A small support carries the ball bearing of an artificial ankle and hangs from the leg adapter by two screws. X points to the toes; Z runs up the leg's axis from the sole under the ball of the foot; millimetres.

- On top: a plastic socket, 21.9 long (X) and 14 wide (Y), floor at Z 58.26.
- Screws: M6 round-head, from below, at X ±13; heads 10.5 across and 3.3 high.
- A fork passes on both sides: its window is 22 wide (Y), its foot reaches up to Z 46, and it swings about Z 69.5, 15° toes down and 7° toes up, tilting 7° and twisting 5°.
- The assembled ankle is lowered through a ring bore, X −21.5 to 23, Y ±17; the ring, whose top in front is at Z 58, then swings with the fork.
- Load: 2,540 N downward from the socket at each step; 3,400 N in a test of two million cycles.
- Water can reach it.
- Needed: 3,000 a year.

This is a short beam between two screws 26 mm apart, loaded over the socket's 21.9 mm. The moment is 2,540/4 × (26 − 11) = 9.5 N m. At 14 mm wide and 4.76 mm thick it sees 180 MPa, or 240 MPa in the test, and somewhat more near the holes. Quenched and tempered 42CrMo4 yields at about 950 MPa, which leaves a good margin for fatigue.

The width matches the socket, so the plastic is supported over its whole floor. It leaves 4 mm to the fork on each side. At 7° of tilt the underside, 16 mm below the swing centre, moves 2 mm, and twist takes little more. Fore and aft, the rear end of the underside reaches X −20.8 with the toes 7° up, so a length of 38 mm leaves 0.7 mm to the ring's bore, and the plate can't grow longer. As the toes go down, the front end rises out of the bore at about 12.5°, at X 22 and with 1 mm to spare; at 15° it is at Z 59, above the ring. The screw heads stay more than 1 mm clear of the fork's foot.

The outline is a plain slot shape 38 mm long, with round ends that pass the ring's bore and two 6.4 mm holes. A flat piece like this is laser cut from sheet with no tooling of its own. It is tumbled to take off the cut edge, hardened, and zinc flake coated against water.

CAD program (CadQuery, mm):

```python
"""Pressure plate."""

import cadquery as cq

SCREW_X = 13
SCREW_CLEAR_D = 6.4
PLATE_UNDER = 53.5
PLATE_T = 4.76
PLATE_L = 38
PLATE_W = 14


def make_pressure_plate():
    """It passes through the fork's eye, bears the whole floor of the socket, and carries the fork's pull into the two screws."""
    return (
        cq.Workplane("XY")
        .workplane(offset=PLATE_UNDER)
        .slot2D(PLATE_L, PLATE_W)
        .pushPoints([(-SCREW_X, 0), (SCREW_X, 0)])
        .circle(SCREW_CLEAR_D / 2)
        .extrude(PLATE_T)
    )


result = make_pressure_plate()
```
